This is the main envelope of a vacuum capacitor, 5,000 a year, holding vacuum against 1 bar outside and baked empty at 400 °C. Measured from its mid-plane, each end is closed by a stem whose 32 mm rim, 1.5 mm thick, has its outer face at 61.5 mm; a metal cap of 46.3 mm inside diameter is cemented over each end between 45.6 and 57 mm, in a layer of about 2 mm, and the cap's 56.5 mm rim starts at 42.5 mm. An electrode pack 29.3 mm across must enter through an end and then sit at mid-length at least 10 mm from the wall, nothing may exceed 65 mm across, and the bulb takes a 100 N sideways push at its middle while clips hold the caps 145 mm apart.

The envelope needs a wide middle for voltage clearance and narrow ends for caps and stems. Borosilicate 3.3 stands the bake, and one tube can be necked and rolled in on a glass lathe, then annealed.

The barrel is 56 mm outside with a 1.5 mm wall, which leaves 11.8 mm round the pack. Air pressure gives 0.1 × 28/1.5 = 1.9 MPa of compression. The push gives 50 N × 72.5 mm over 3,400 mm³, or 1.1 MPa.

The necks are 42 mm, so the cement is 2.15 mm thick, and they are straight over the whole cemented length. Each end then rolls in with a 4.5 mm radius to a 32 mm mouth. That fits the stem's rim and passes the pack with 1.35 mm all round. The shoulders are rounded at 6 and 2 mm and slope clear of the cap's rim.

CAD program (build123d, mm):

```python
"""Bulb."""

from build123d import *

BULB_D, BULB_L, SHOULDER_H, SHOULDER_R = 56, 80, 3.5, 6
NECK_D, NECK_R, GLASS_L, GLASS_T = 42, 2, 123, 1.5
MOUTH_D, MOUTH_R = 32, 4.5
BULB_END = [(BULB_D / 2, BULB_L / 2, SHOULDER_R), (NECK_D / 2, BULB_L / 2 + SHOULDER_H, NECK_R),
            (NECK_D / 2, GLASS_L / 2, MOUTH_R), (MOUTH_D / 2, GLASS_L / 2)]
BULB_LINE = [(r, -z, *radius) for r, z, *radius in reversed(BULB_END)] + BULB_END


def contour(corners):
    return FilletPolyline([c[:2] for c in corners], radius=[c[2] if len(c) > 2 else 0 for c in corners[1:-1]])


def profile(corners, wall=0):
    """Sketch for a revolve: a wall on the left of the corners, or all that they enclose."""
    with BuildSketch(Plane.XZ, mode=Mode.PRIVATE) as sketch:
        with BuildLine():
            contour(corners)
            if wall:
                offset(amount=wall, side=Side.LEFT)
            else:
                Line(corners[-1], corners[0])
        make_face()
    return sketch.sketch


with BuildPart() as bulb:
    revolve(profile(BULB_LINE, GLASS_T))

result = bulb.part
```
